Gearboxes leave the factory with a ground output shaft and its key exposed. A cover is needed that protects both until the customer fits the machine. Heights count from the shaft's shoulder.

- Shaft: 22 h6, 40 long, with a 1 mm chamfer at the end.
- Key: 6 wide, from 5 to 37, its top 13.5 from the shaft's axis.
- Shoulder: 28 diameter; a 55 mm nut face lies 0.5 below it and must stay untouched.
- Pushed on by hand, stays on in any position, and is pulled off without tools.
- Must not scratch the ground surface; light knocks in transport.
- Used once, then thrown away or recycled.
- 2,000 a year.

Soft LDPE cannot mark a ground shaft and stretches enough to grip it. Moulding gives the keyed shape in one shot, from a simple tool that parts under the foot.

The taper that releases the cap from its core also holds it on the shaft. With 0.5° of draft, the bore is 22.4 mm at the foot, so it starts easily. It narrows to 0.28 mm under the shaft's diameter near the end, where it grips.

The section follows shaft and key, with 0.3 mm more room round the key so that the round part does the gripping. Above the foot, an even 1.5 mm wall cools uniformly.

The cap is 45.5 mm high, which leaves 4 mm of air over the shaft's end to take a knock. The foot flares to 34 mm. It rests on the shoulder, clear of the nut, and gives fingers an edge to pull.

The part in CadQuery (millimetres):

```python
"""Shaft cap."""

import cadquery as cq

EDGE = 0.5
SHAFT_D = 22
KEY_W = 6
KEYWAY_DEPTH = 3.5
CAP_H, CAP_WALL, CAP_PLAY, CAP_DRAFT, CAP_FOOT_D, CAP_RIM, CAP_FLARE = 45.5, 1.5, 0.2, 0.5, 34, 1, 3.5
CAP_KEY_PLAY = 0.3


def cap_outline(offset):
    """The section of shaft and key, grown by offset."""
    round_key = offset + CAP_KEY_PLAY
    key_reach = SHAFT_D / 2 - KEYWAY_DEPTH + KEY_W + round_key
    return (
        cq.Sketch()
        .circle(SHAFT_D / 2 + offset)
        .push([(key_reach / 2, 0)])
        .rect(key_reach, KEY_W + 2 * round_key)
        .reset()
        .clean()
        .vertices(">X")
        .fillet(max(EDGE, offset / 2))
        .reset()
    )


cap = (
    cq.Workplane("XY")
    .placeSketch(cap_outline(CAP_PLAY + CAP_WALL))
    .extrude(CAP_H, taper=CAP_DRAFT)
    .faces(">Z")
    .edges()
    .fillet(EDGE)
)
foot = (
    cq.Workplane("XZ")
    .polyline([(0, 0), (CAP_FOOT_D / 2, 0), (CAP_FOOT_D / 2, CAP_RIM), (SHAFT_D / 2 + CAP_WALL, CAP_FLARE), (0, CAP_FLARE)])
    .close()
    .revolve(360, (0, 0, 0), (0, 1, 0))
)
cavity = cq.Workplane("XY").placeSketch(cap_outline(CAP_PLAY)).extrude(CAP_H - CAP_WALL, taper=CAP_DRAFT)

result = cap.union(foot).cut(cavity)
```
